A flood pump draws through a drum-shaped strainer. This is the drum's cylindrical wall; a slotted face closes the front.

Datum: the drum's axis and its rear end.
- Rear: a flat ring, 203 mm inside and 264 mm outside.
- Front: a flat rim of 232 mm outside diameter, its near face 97.6 mm from the rear ring.
- Both are welded to this part.
- Nothing over 22 mm may pass.
- The pump's throat is 201 mm across. The wall alone should offer about as much open area, in case leaves cover the face.
- If the pump is lowered onto a stone, the front rim takes 6.5 kN across the axis.
- Dirty, sometimes salty water.
- 120 needed a year.

The throat's area is 31,700 mm². Slots of 20 mm round the drum and 22 mm along it keep larger stones out. Three rows of 24 give 72 × 440 = 31,680 mm², so the wall alone feeds the pump.

The wall is stainless 304, 3 mm thick and 232 mm outside, flush with the front rim. Between slots stand ribs 10 mm wide, with 8 mm between rows. On a stone, the highest shear is 6,500 / (π × 114.5) = 18 N/mm, or about 540 N on a rib at 30 mm pitch. Bent over half a slot's length, the rib sees about 118 MPa. The 8 mm strips between rows carry the same 540 N over half a slot's width, 10 mm, and see more: about 167 MPa. 304 yields at about 210 MPa, so it bears both.

Slots are easy to cut while the sheet is flat. So the strip is laser cut first, then rolled, and its one seam welded. The seam lies in the middle of a rib and never crosses a slot. Once the ring and the rim are welded on too, pickling takes off the heat tint and passivating restores the surface.

The model, in CadQuery:

```python
"""Strainer band."""

import math
import cadquery as cq

SHEET = 3.04
PLATE = 6.35
STRAINER_D = 232
STRAINER_LENGTH = 110
BAND_SLOT, BAND_ROWS, BAND_PITCH = (20, 22, 24), 3, 30  # round, along, how many in a row: no opening passes more than 22


def sector(plane, inner, outer, start, end):
    at = lambda r, a: (r * math.cos(math.radians(a)), r * math.sin(math.radians(a)))
    middle = (start + end) / 2
    return (
        plane.moveTo(*at(inner, start))
        .lineTo(*at(outer, start))
        .threePointArc(at(outer, middle), at(outer, end))
        .lineTo(*at(inner, end))
        .threePointArc(at(inner, middle), at(inner, start))
        .close()
    )


BAND_LENGTH, BAND_SEAM = STRAINER_LENGTH - 2 * SHEET - PLATE, 0.15  # the seam's gap, in degrees
SLOT_ROWS = [BAND_LENGTH / 2 + (row - (BAND_ROWS - 1) / 2) * BAND_PITCH for row in range(BAND_ROWS)]

width, length, count = BAND_SLOT
turn = math.degrees(width / (STRAINER_D - SHEET))

piece = sector(
    cq.Workplane("XY"), STRAINER_D / 2 - SHEET, STRAINER_D / 2, BAND_SEAM / 2, 360 - BAND_SEAM / 2
).extrude(BAND_LENGTH)

for z in SLOT_ROWS:
    slots = cq.Workplane("XY", origin=(0, 0, z - length / 2))
    for k in range(count):
        a = 360 * (k + 0.5) / count
        slots = sector(slots, 100, 130, a - turn, a + turn)
    piece = piece.cut(slots.extrude(length))

result = piece
```
